When a spectrophotometer's sample module is docked, a parallel measuring beam about 7.5 mm wide crosses from the engine into the module, and the joint round it must keep out room light. On the module's side there is a flat steel panel with a 20 mm hole; on the engine's side, coaxial with it, a tube of 29.5 mm outside diameter ends 3.3 mm from the panel with a 22 mm window flush in its end, and the engine's own panel lies 11 mm away. Customers slide the module off and on along the beam without tools, so the seal must stay with the module and recover each time; 1,000 a year.

A soft ring on the module's panel seals against the end of the tube and needs no action from the user. Foam 5 mm thick is squeezed to 3.3 mm, which is 34%, so it still touches if the two halves sit a few tenths apart. The 20 mm bore matches the panel's hole and stays well clear of the 7.5 mm beam; it leaves a contact band (29.5 - 20)/2 = 4.75 mm wide.

The outside diameter is 44 mm, 7.25 mm beyond the tube all round. The tube therefore sinks 1.7 mm into the foam, and the free rim stands round its edge as a second barrier to light. The wide ring also has 1,200 mm² to glue to the panel, against 370 mm² for one that ended at the tube, which helps when the foam clings to the tube at undocking. A steel-rule die cuts it from sheet.

CAD program (OpenSCAD, mm):

```openscad
// Port seal.

$fn = 96;

d = 44;
bore = 20;
high = 5;

eps = 0.01;

module disc(d, z0, z1) {
    translate([0, 0, z0])
        cylinder(d = d, h = z1 - z0);
}

difference() {
    disc(d, 0, high);
    if (bore)
        disc(bore, -eps, high + eps);
}
```
